This is the shaft of a 100 W servo motor. All stations are from the mounting face, rearward positive.

- Output: 8 h6, to −25 mm; set-screw flat 0.5 mm deep and 15 mm long from the tip; M3 thread 6 mm deep.
- Bearings: 8 mm bore, 7 mm wide, inner rings 12.2 mm across, at 0 to 7 and 32 to 39 mm. The front one locates the shaft both ways and goes on from the front. The hole ahead of it is 12.5 mm.
- Rotor core: 10 mm bore, from 11.8 to 27.3 mm, pressed on from the rear.
- Encoder hub: 1:10 taper bore, 6.6 mm at its mouth at 43 mm, 7.35 mm long, drawn on by an M3 screw. It must run true within a few microns. The wall ahead of it has a 10 mm hole.

Loads: 78 N radially at −20 mm, 49 N axially, 0.955 N·m, 5,000 rpm. Quantity: 20,000 a year.

Everything that must run true sits on one axis, so the shaft is turned from C45 bar and then ground between centres on every seat and the taper. The sharp edge of a plain M3 hole can't hold the axis within a few microns, so the hole in each end has a 60° countersink 4.5 mm across at the mouth, in which the centre runs. It takes the first 1.3 mm of the thread, which runs on to 6 mm deep, and leaves a rim of 0.4 mm on the tail's 5.4 mm face.

An 11 mm collar from 7 to 11.8 mm stops the front bearing on one side and the rotor core on the other. A snap ring in a 7.6 mm groove holds that bearing from the front. The core's seat is 10.02 mm, about 0.02 mm tight. Behind it the shaft drops to 9.8 mm, so the core is pressed on over no more than its own length, and the step at 32 mm stops the rear bearing.

Journals are 8.004 mm, slightly larger than the 8 h6 end that the front bearing has to pass.

Grinding reliefs 0.2 mm deep let the wheel run out. The one behind the front journal is the weakest place: the bearings leave 1,680 N·mm there, and 1,680/43 = 39 MPa, which is low for C45. The tail is tapped M3 for the hub's screw.

The part in build123d (millimetres):

```python
"""Shaft. z = 0 lies in the mounting face; the flat looks along +X."""

from math import radians, tan
from build123d import *

LEAD_IN = 0.3
M2_5, M3 = 2.5, 3
TAP_DRILL = {M2_5: 2.05, M3: 2.5}
DRILL_POINT = 118
BEARING_W = 7
SNAP_RING_T = 0.8
SNAP_GROOVE_D = 7.6
REAR_BEARING_AT = 32
SHEET_T, SHEETS = 0.5, 28
STACK_L = SHEETS * SHEET_T
STACK_AT = 13.3
STACK_END = STACK_AT + STACK_L
SHAFT_D, SHAFT_OUT = 8, 25  # h6
FLAT_DEPTH = 0.5
FLAT_L = 15
END_THREAD_L, END_DRILL_L = 6, 8  # at both ends
CENTRE_D, CENTRE_ANGLE = 4.5, 60  # countersinks in both end holes, for grinding between centres
JOURNAL_D = 8.004  # k5
COLLAR_D, CORE_SEAT_D, CORE_LEAD_D = 11, 10.02, 9.8  # 0.02 tight, which the sintered core bears
UNDERCUT_W, UNDERCUT = 0.9, 0.2  # grinding reliefs
TAIL_AT, TAIL_END = 42, 49.5
TAPER_D, TAPER = 6.6, 1 / 10  # at the hub's mouth; ground with the journals, so the hub runs true within 0.003
CORE_RIM_T = 1.5
CORE_AT = STACK_AT - CORE_RIM_T
HUB_AT = 43
FLIP = Rot(180, 0, 0)


def slope(angle):
    return tan(radians(angle))


def taper_d(station):
    return TAPER_D - (station - HUB_AT) * TAPER


def section(*corners):
    """Half section for a revolve about Z, from corners (r, z) or (r, z, fillet radius)."""
    with BuildSketch() as sketch:
        Polygon(*[c[:2] for c in corners], align=None)
        for r, z, *radius in corners:
            if radius:
                fillet(sketch.vertices().sort_by_distance((r, z, 0))[0], radius[0])
    return Plane.XZ * sketch.sketch


def blind_thread(d, thread_l, drill_l):
    """Half section of a blind tapped hole that runs from z = 0 toward +Z."""
    r = TAP_DRILL[d] / 2
    return section((0, 0), (d / 2, 0), (d / 2, thread_l), (r, thread_l), (r, drill_l), (0, drill_l + r / slope(DRILL_POINT / 2)))


out, journal, collar, seat, lead, root, end = (d / 2 for d in (SHAFT_D, JOURNAL_D, COLLAR_D, CORE_SEAT_D, CORE_LEAD_D, taper_d(TAIL_AT), taper_d(TAIL_END - LEAD_IN)))
with BuildPart() as part:
    revolve(section((0, -SHAFT_OUT), (out - LEAD_IN, -SHAFT_OUT), (out, LEAD_IN - SHAFT_OUT), (out, -SNAP_RING_T), (journal, -SNAP_RING_T), (journal, BEARING_W),
                    (collar, BEARING_W), (collar, CORE_AT), (seat, CORE_AT), (seat, STACK_END), (lead, STACK_END + 1), (lead, REAR_BEARING_AT),
                    (journal, REAR_BEARING_AT), (journal, TAIL_AT - LEAD_IN), (journal - LEAD_IN, TAIL_AT), (root, TAIL_AT),
                    (end, TAIL_END - LEAD_IN), (end - LEAD_IN, TAIL_END), (0, TAIL_END)), Axis.Z)
    # the snap ring's groove, and the grinding reliefs
    reliefs = ((journal, BEARING_W - UNDERCUT_W), (seat, CORE_AT), (journal, REAR_BEARING_AT), (TAPER_D / 2, TAIL_AT))
    for r, z in ((SNAP_GROOVE_D / 2, -SNAP_RING_T), *((r - UNDERCUT, z) for r, z in reliefs)):
        revolve(section((r, z), (COLLAR_D, z), (COLLAR_D, z + UNDERCUT_W), (r, z + UNDERCUT_W)), Axis.Z, mode=Mode.SUBTRACT)
    with Locations((out - FLAT_DEPTH, 0, -SHAFT_OUT)):
        Box(SHAFT_D, SHAFT_D, FLAT_L, align=(Align.MIN, Align.CENTER, Align.MIN), mode=Mode.SUBTRACT)
    for place in (Pos(0, 0, -SHAFT_OUT), Pos(0, 0, TAIL_END) * FLIP):
        revolve(place * blind_thread(M3, END_THREAD_L, END_DRILL_L), Axis.Z, mode=Mode.SUBTRACT)
        revolve(place * section((0, 0), (CENTRE_D / 2, 0), (0, CENTRE_D / 2 / slope(CENTRE_ANGLE / 2))), Axis.Z, mode=Mode.SUBTRACT)

result = part.part
```
